The steering handle of a sack gripper must come off for service. One of these on each side connects the handle's upright leg to the gripper's flat side wall.

Distances run backward from the leg's axis:
- Leg: round tube, 25 mm across, joined permanently. The handle's width can be adapted to this part.
- Wall: 4 mm sheet, upright, beginning at 90 mm.
- Two M10 bolts through the wall, at 120 and 180 mm, on one level.
- Load: a 300 N pull on the handle, in any direction, shared by both sides. Pulled up or down, it acts 112 mm in front of the leg.
- Dusty rooms; sleeves and gloves brush past.

Yearly need: 600.

Leg and wall can share a plane, so the stay is a flat strip that lies on the wall, with the tube welded along its outer face. No bend is needed. I cut it by laser from 6 mm S235, 30 mm wide and 207.5 mm long.

Up and down, each stay takes 150 N on a lever of 112 + 120 = 232 mm. On edge, with the bolt hole and the broken edges taken off, the strip has 848 mm³ and sees 41 MPa.

Sideways is the hard case. Then 150 N bends the flat strip over 120 mm, with only 113 mm³ at the first hole: about 160 MPa, below the 235 MPa yield. A 4 mm strip would reach 361 MPa and bend.

The front end reaches 12.5 mm past the leg's axis, so the tube is backed over its full width. The holes are 11 mm for easy fitting, 60 mm apart, and the corners are rounded to 6 mm. The laser leaves the long edges sharp, and sleeves and gloves would catch on them, so all outside edges are broken by 0.5 mm before the tube is welded on. That goes for both faces, as the inner one lies bare in front of the wall.

The part in build123d (millimetres):

```python
"""Handle stay. Its origin is on the face that lies on the wall, at the leg's axis and half the strip's width.

x runs backward, and z outward to the face that the leg is welded to.
HANDLE_Y and STAY_BOLTS are measured from the gripper's middle.
"""

from build123d import *

CLEARANCE = {4: 4.5, 6: 6.6, 8: 9, 10: 11, 12: 13, 16: 18}
HANDLE_D = 25
HANDLE_Y = -290
STAY_T = 6
STAY_W = 30
STAY_BOLTS = (-170, -110)
EDGE_BREAK = 0.5  # sleeves and gloves brush past

first, last = -HANDLE_D / 2, STAY_BOLTS[1] - HANDLE_Y + STAY_W / 2
with BuildPart() as stay:
    with BuildSketch(), Locations(((first + last) / 2, 0)):
        RectangleRounded(last - first, STAY_W, STAY_T)
    extrude(amount=STAY_T)
    levels = stay.edges().group_by(Axis.Z)
    chamfer(levels[0] + levels[-1], EDGE_BREAK)  # round both faces, before the tube is welded on
    with Locations(*[(y - HANDLE_Y, 0) for y in STAY_BOLTS]):
        Hole(CLEARANCE[10] / 2)

result = stay.part
```
